On the rotor of a CT scanner, cables up to 8 mm thick run from unit to unit round the bore. They need something to be tied to all the way round.

- Heights are from the rotor plate's face, radii from the spin axis, which is level at zero tilt and tilts up to 30° either way in use.
- Eight posts, Ø12 with M6 threads in their ends, stand on radius 628 at 16, 80.5, 124.5, 151.5, 177.5, 221, 319 and 345.5°. Their tops are at 229. None may stand between 221 and 319°, where the X-rays pass.
- The cables lie below height 229, between radius 564 and 619, and are held with 4.8 mm strap ties.
- Fixed parts begin inside radius 552, outside radius 651 and above height 239.
- A read head, 32 mm wide, turns with the rotor at 78°. It stands between radius 624 and 646 and between height 224 and 238.
- The rotor turns at 190°/s, and cables must not sag or wander.
- 60 rotors a year.

A flat ring does the job: 3 mm sheet in 5052-H32, laser-cut with no bends. It lies on the posts at height 229 and ends at 232, which leaves 7 mm to the fixed parts for straps.

The band runs from radius 560 to 622, so it covers the cables' whole width and a strap closes round band and bundle together. With the axis level, the cables' weight acts in the sheet's own plane at zero tilt. There the band is 62 mm deep and stiff, which matters in the 98° gap where no post may stand. At 30° of tilt half the weight acts across the sheet. With an estimated 1 kg of band and cables to the metre, the gap then sags by about 3 mm. A strap 1.3 mm thick has 5.7 mm above it, so it still clears the fixed parts.

The posts are at radius 628, just outside the band. Eight rounded ears, 16 mm wide, reach out to radius 636 and carry a 6.6 mm hole each. That is still 15 mm short of the fixed parts outside. A wider band all round would run into the read head, which the band now passes with 2 mm to spare, and would bring more weight and longer straps.

CAD program (build123d, mm):

```python
"""Harness ring. z runs along the spin axis, and the rotor plate's face is at z = -113."""

import math
from build123d import *

THREAD = {3: (0.5, 2.5, 3.4), 4: (0.7, 3.3, 4.5), 5: (0.8, 4.2, 5.5), 6: (1, 5, 6.6), 8: (1.25, 6.8, 9), 10: (1.5, 8.5, 11), 12: (1.75, 10.2, 13.5), 16: (2, 14, 17.5)}
CAP_HEAD = {3: (5.5, 3, 2.5), 4: (7, 4, 3), 5: (8.5, 5, 4), 6: (10, 6, 5), 8: (13, 8, 6), 10: (16, 10, 8)}  # ISO 4762
SHELL_BACK = -92
RACE_H = 20
PLATE_Z = SHELL_BACK - RACE_H - 1
HARNESS_RS = (560, 622)
HARNESS_Z = 229
HARNESS_T = 3
HARNESS_POST_R = 628
HARNESS_POST_ANGLES = (16, 80.5, 124.5, 151.5, 177.5, 221, 319, 345.5)  # between the units and outside the fan of rays
UP = (0, 0, 1)
HIGH = (Align.CENTER, Align.CENTER, Align.MAX)
CUT = Mode.SUBTRACT


def sin(a):
    return math.sin(math.radians(a))


def cos(a):
    return math.cos(math.radians(a))


def spot(x, y, z, way=UP):
    return Location(Plane((x, y, z), z_dir=way))


def polar(r, angles, z, way=UP, x=0, y=0):
    return [spot(x + r * cos(a), y + r * sin(a), z, way) for a in angles]


def on(frames, places):
    return [f * p for f in frames for p in places]


def raised(places, by):
    return on(places, [Pos(0, 0, by)])


def hole(d, depth, places, above=0):
    with Locations(*raised(places, above)):
        Cylinder(d / 2, depth + above, align=HIGH, mode=CUT)


def cleared(m, depth, places, sunk=0, above=0):
    hole(THREAD[m][2], depth, places, above)
    if sunk:
        hole(CAP_HEAD[m][0] + 2, sunk, places)


HARNESS_POSTS = polar(HARNESS_POST_R, HARNESS_POST_ANGLES, PLATE_Z)

with BuildPart() as plate:
    with BuildSketch(Plane.XY.offset(PLATE_Z + HARNESS_Z)) as plan:
        Circle(HARNESS_RS[1])
        Circle(HARNESS_RS[0], mode=CUT)
        for a in HARNESS_POST_ANGLES:
            with Locations(Rot(0, 0, a) * Pos(HARNESS_POST_R - 12, 0)):
                SlotCenterToCenter(24, 16)
    extrude(plan.sketch, HARNESS_T)
    cleared(6, HARNESS_T, raised(HARNESS_POSTS, HARNESS_Z + HARNESS_T))

result = plate.part
```
